A walking exoskeleton of up to 50 kg is lifted empty by a hoist, and this piece joins the lifting eye to the back frame. The frame's two upright plates are 50.8 mm apart. Each has two 6.6 mm holes, 40 mm apart and 12.7 mm below its top edge, for M6 screws. The eye is a DIN 580 M10 bolt with 17 mm of thread and a 25 mm collar. It stands midway between the plates, and its collar must seat level with their top edges. Allow for twice the weight when the hoist jerks. Two a year, made by a shop that likes short set-ups.

Twice 50 kg is about 1,000 N, or 250 N for each of the four M6 screws, so strength hardly matters and the cheapest shape wins. I saw it from 6061 flat bar 25.4 mm thick, and drill and tap it in a jig. Nothing is milled.

The block is 50.8 mm deep to fill the gap, so the plates clamp flat on its sides and it also holds them apart. At 60 mm wide it ends 10 mm beyond the screws' centres at ±20 mm. The stock's 25.4 mm height puts those screws at mid-height, takes the eye's whole 17 mm of thread, and brings the top level with the plates.

The M10 hole goes right through, so there is no depth to watch. The side threads are 13 mm deep and lie 20 mm from its axis, clear of it.

CAD program (CadQuery, mm):

```python
"""Eye block. z = 0 is its underside, 25.4 below the plates' top edges, and the plates lie against its two y faces. Only EYE_SPOTS and TOP_Z count heights from the floor."""

import cadquery as cq

GAP = 50.8
FRAME_THREAD = 13
TOP_Z = 1160
EYE_BLOCK_W, EYE_BLOCK_H, EYE_SCREWS = 60, 25.4, 40
PITCH = {3: 0.5, 4: 0.7, 5: 0.8, 6: 1, 8: 1.25, 10: 1.5, 12: 1.5}  # M12 is a fine thread
CORE = {3: 2.5, 4: 3.3, 5: 4.2, 6: 5, 8: 6.8, 10: 8.5, 12: 10.5}


def tap(size, depth):
    """Blind tapped holes, drilled three pitches deeper than the thread."""
    core, deep = CORE[size] / 2, depth + 3 * PITCH[size]
    return (
        cq.Workplane("XY")
        .polyline([(0, 0), (size / 2, 0), (size / 2, depth), (core, depth), (core, deep), (0, deep + 0.6 * core)])
        .close()
        .revolve(360, (0, 0), (0, 1))
    )


EYE_SPOTS = [(x, TOP_Z - EYE_BLOCK_H / 2) for x in (-EYE_SCREWS / 2, EYE_SCREWS / 2)]

eye = (
    cq.Workplane("XY")
    .box(EYE_BLOCK_W, GAP, EYE_BLOCK_H, centered=(True, True, False))
    .faces(">Z")
    .workplane()
    .hole(10)
)
for x, _ in EYE_SPOTS:
    screw = tap(6, FRAME_THREAD).translate((x, -GAP / 2, EYE_BLOCK_H / 2))
    eye = eye.cut(screw).cut(screw.mirror("XZ"))

result = eye
```
